Between a servo and a tilting blimp thruster, this piece passes up to 0.25 N·m but should pass no side load. Measured along the axis from the servo horn's outer face, the horn is 19 mm across with two M2 threads 14 mm apart and a centre screw head 3.8 mm wide and 1.4 mm high; a 3.98 mm shaft begins at 5 mm with a slot 1.6 mm wide and 4 mm deep, to be driven by a 1.5 × 8 mm hardened cross pin at 7 mm; a clip on the shaft begins at 12.5 mm. A fixed sleeve of 12.4 mm diameter runs parallel, 17 mm from the axis, and can stop the joint just past its travel of 90° each way from the middle, where the pin lies square to the line from axis to sleeve; four couplers are needed a year.

A rigid joint would fight the shaft's bearings, so only the cross pin touches the shaft. The bore is 4.4 mm, which leaves 0.2 mm all round and also clears the horn's centre screw. The pin can move about 1.2 mm either way along the slot. Square to the pin, though, the slot leaves it only (1.6 − 1.5) / 2 = 0.05 mm each way, and a servo further off the shaft's axis would load the bearings. So the servo's mounting screws are tightened last, after the thruster has been swung slowly through its travel to line the servo up.

The hub is 9 mm across, so the 8 mm pin lies wholly inside it. At 0.25 N·m each pin end pushes with about 250 / 6.2 = 40 N on 2.7 mm² of nylon, or 15 MPa. The pin's hole is 1.6 mm, with room for epoxy.

A 2.5 mm flange matches the horn and takes its two screws. On one side it grows into a fan of 14 mm radius and 134° width, square to the pin. At mid travel the fan points away from the sleeve, and its corners meet the sleeve about 3° past each end. A blow that turns the joint past its travel then goes mainly into the sleeve.

The hub ends at 11 mm, 1.5 mm short of the clip. PA12 printing makes hub and fan together, and the small holes are drilled to size.

The part in FreeCAD (millimetres):

```python
"""Coupler. Screwed to the horn, whose outer face is at z = 15; z runs toward the thruster. Its cross pin drives the shaft's fork, which floats in it by 1.2 either way; the fan at +x is the tilt stop."""

import FreeCAD as App
import Part
from FreeCAD import Vector

COUPLER_PIN_HOLE = 1.6
LEAD_IN = 0.4
UNDERSIZE = 0.06  # small holes in nylon are drawn as printed, and then cleared with a drill
HORN_D = 19
HORN_AT = 15
HORN_SCREW_R = 7
COUPLER_T = 2.5
COUPLER_TO = 26
COUPLER_PLAY = 0.4
HUB_D = 9
STOP_R, STOP_ANGLE = 14, 67  # the coupler's fan meets the beam's sleeve 3 degrees past each end of the travel
SHAFT_D = 4
SHAFT_PINS = (22, 55)
CLEAR_M2 = 2.2

base = Vector(0, 0, HORN_AT)
up = Vector(0, 0, 1)

fan = Part.makeCylinder(STOP_R, COUPLER_T, base, up, 2 * STOP_ANGLE)
fan.rotate(Vector(0, 0, 0), up, -STOP_ANGLE)
plate = Part.makeCylinder(HORN_D / 2, COUPLER_T, base)
hub = Part.makeCylinder(HUB_D / 2, COUPLER_TO - HORN_AT, base)
coupler = plate.multiFuse([fan, hub]).removeSplitter()

for x in (-HORN_SCREW_R, HORN_SCREW_R):
    coupler = coupler.cut(Part.makeCylinder((CLEAR_M2 - UNDERSIZE) / 2, COUPLER_T + 2, Vector(x, 0, HORN_AT - 1)))

bore_r = (SHAFT_D + COUPLER_PLAY) / 2
coupler = coupler.cut(Part.makeCylinder(bore_r, COUPLER_TO - HORN_AT + 2, Vector(0, 0, HORN_AT - 1)))
coupler = coupler.cut(Part.makeCone(bore_r, bore_r + LEAD_IN, LEAD_IN, Vector(0, 0, COUPLER_TO - LEAD_IN)))

pin_hole = Part.makeCylinder((COUPLER_PIN_HOLE - UNDERSIZE) / 2, 2 * HUB_D, Vector(0, -HUB_D, SHAFT_PINS[0]), Vector(0, 1, 0))
coupler = coupler.cut(pin_hole)

result = coupler.removeSplitter()
Part.show(result)
```
